Needed: protection for one control board inside the battery bay of a lifting machine, 100 a year.

- The board is 130 mm wide and 90 mm high. It stands upright on a 10 mm steel wall, on 10 mm standoffs, and is 1.6 mm thick.
- Plugs sit along its whole upper and lower edges, and their leads leave straight up and down.
- From the board's middle, the next unit begins 107 mm to the left and 102 mm to the right.
- The wall can be tapped M6.
- Heavy battery cables hang close in front and must not touch the board. The bay is vented and under a hood, so splashes are rare.
- A fitter must be able to remove the cover with the board and its leads in place.

The leads settle the shape: a closed box would need a slot for each, so I leave the top and bottom open and bend a simple hat. It is one strip of 2 mm DC01, laser-cut, with four bends over a 2 mm radius. It lifts straight off over the plugged-in board.

Outside it is 150 mm wide, 40 mm deep and 108 mm high. That leaves 8 mm beside the board and 26 mm in front of it, and the cover stands 9 mm past the board at top and bottom, where cables could otherwise touch the plugs.

Two feet, 18 mm wide, lie on the wall. Each has one 6.6 mm hole, 84 mm from the middle, which keeps the screw's head clear of the bend. The feet end at 93 mm, inside the room that the neighbouring units leave. Two screws are enough, since the cover carries nothing.

The model, in CadQuery:

```python
"""Board cover."""

import cadquery as cq

SHEET = 2
CLEAR = {3: 3.4, 4: 4.5, 5: 5.5, 6: 6.6, 8: 9, 10: 11, 12: 13.5, 14: 15.5, 16: 17.5}
SHIELD_W, SHIELD_H, SHIELD_DEEP, SHIELD_FOOT = 150, 108, 40, 18
SIDES = (-1, 1)

SHIELD_SCREWS = [(s * (SHIELD_W + SHIELD_FOOT) / 2, 0) for s in SIDES]
SHIELD_HALF = SHIELD_W / 2 + SHIELD_FOOT


def make_board_cover():
    outer, inner = SHIELD_W / 2, SHIELD_W / 2 - SHEET
    cover = (
        cq.Workplane("XY")
        .polyline([
            (-SHIELD_HALF, 0), (-inner, 0), (-inner, SHIELD_DEEP - SHEET),
            (inner, SHIELD_DEEP - SHEET), (inner, 0), (SHIELD_HALF, 0),
            (SHIELD_HALF, SHEET), (outer, SHEET), (outer, SHIELD_DEEP),
            (-outer, SHIELD_DEEP), (-outer, SHEET), (-SHIELD_HALF, SHEET),
        ])
        .close()
        .extrude(SHIELD_H / 2, both=True)
    )

    # bends: inner radius SHEET, outer radius one sheet more
    bends = [
        (outer, SHEET, SHEET),
        (inner, 0, 2 * SHEET),
        (inner, SHIELD_DEEP - SHEET, SHEET),
        (outer, SHIELD_DEEP, 2 * SHEET),
    ]
    for s in SIDES:
        for x, y, radius in bends:
            corner = cq.selectors.NearestToPointSelector((s * x, y, 0))
            cover = cover.edges("|Z").edges(corner).fillet(radius)

    return (
        cover.copyWorkplane(cq.Workplane("XZ"))
        .pushPoints(SHIELD_SCREWS)
        .hole(CLEAR[6], SHEET)
    )


result = make_board_cover()
```
